- The shell of a free-turning roller that guides the slack return run of a conveyor belt. The belt is acetal, 455 mm wide, and must run 40 mm from the roller's axis.
- A hub is pressed into each end. Its plug is 76.1 mm across and 15 long, behind a rim 80 across and 3 thick that must seat on the shell's end. The hubs are aluminium and carry the bearings.
- The walls on either side are 467 mm apart, and the finished roller, rims included, must turn clear of them.
- Load: at most 20 N of slack belt. Speed: about 100 rpm.
- Dry, dusty hall, 5 to 35 °C; the press fits must hold over that range.
- The conveyor is lifted by hoist, so weight counts.
- Yearly need: 400.

A load of 20 N asks little of the shell, so the press fits and the weight decide it. It is aluminium tube, 80 mm outside with a 2.5 mm wall, and weighs 0.7 kg; in steel it would be 2.1. Being the same metal as the hubs, it keeps its grip on them from 5 to 35 °C.

The tube is faced to 446 mm. With two 3 mm rims the roller is 452 long, which leaves 7.5 mm at each wall and lets the belt's edges overhang by 1.5.

Drawn or extruded tube is not round enough inside for a press fit, so each end is bored to 76 mm. The wall there is 2 mm. If it took all of the 0.1 mm interference, the hoop stress would be 0.1 / 76 x 69,000 = 91 MPa, which 6063-T6 stands.

The seats are 16 mm deep, 1 more than the plugs, so the rims meet the ends first. A 0.5 mm chamfer leads the plugs in. The outside is anodised against wear from dusty belt, with the seats masked to keep their size.

The model, in build123d:

```python
"""Roller tube. Both ends are bored for the hubs."""

from build123d import *

EDGE_BREAK = 0.5
ROLLER_D, ROLLER_WALL, ROLLER_L, HUB_D, HUB_L, HUB_RIM = 80, 2.5, 452, 76, 18, 3
TUBE_L, TUBE_SEAT = ROLLER_L - 2 * HUB_RIM, HUB_L - HUB_RIM + 1


def ring(bore, outside, height):
    with BuildPart() as part:
        with BuildSketch():
            Circle(outside / 2)
            Circle(bore / 2, mode=Mode.SUBTRACT)
        extrude(amount=height)
    return part.part


with BuildPart() as tube:
    add(ring(ROLLER_D - 2 * ROLLER_WALL, ROLLER_D, TUBE_L))
    with Locations((0, 0, 0), (0, 0, TUBE_L)):
        Cylinder(HUB_D / 2, 2 * TUBE_SEAT, mode=Mode.SUBTRACT)
    ends = tube.faces().sort_by(Axis.Z)
    chamfer([end.inner_wires()[0].edge() for end in (ends[0], ends[-1])], EDGE_BREAK)

result = tube.part
```
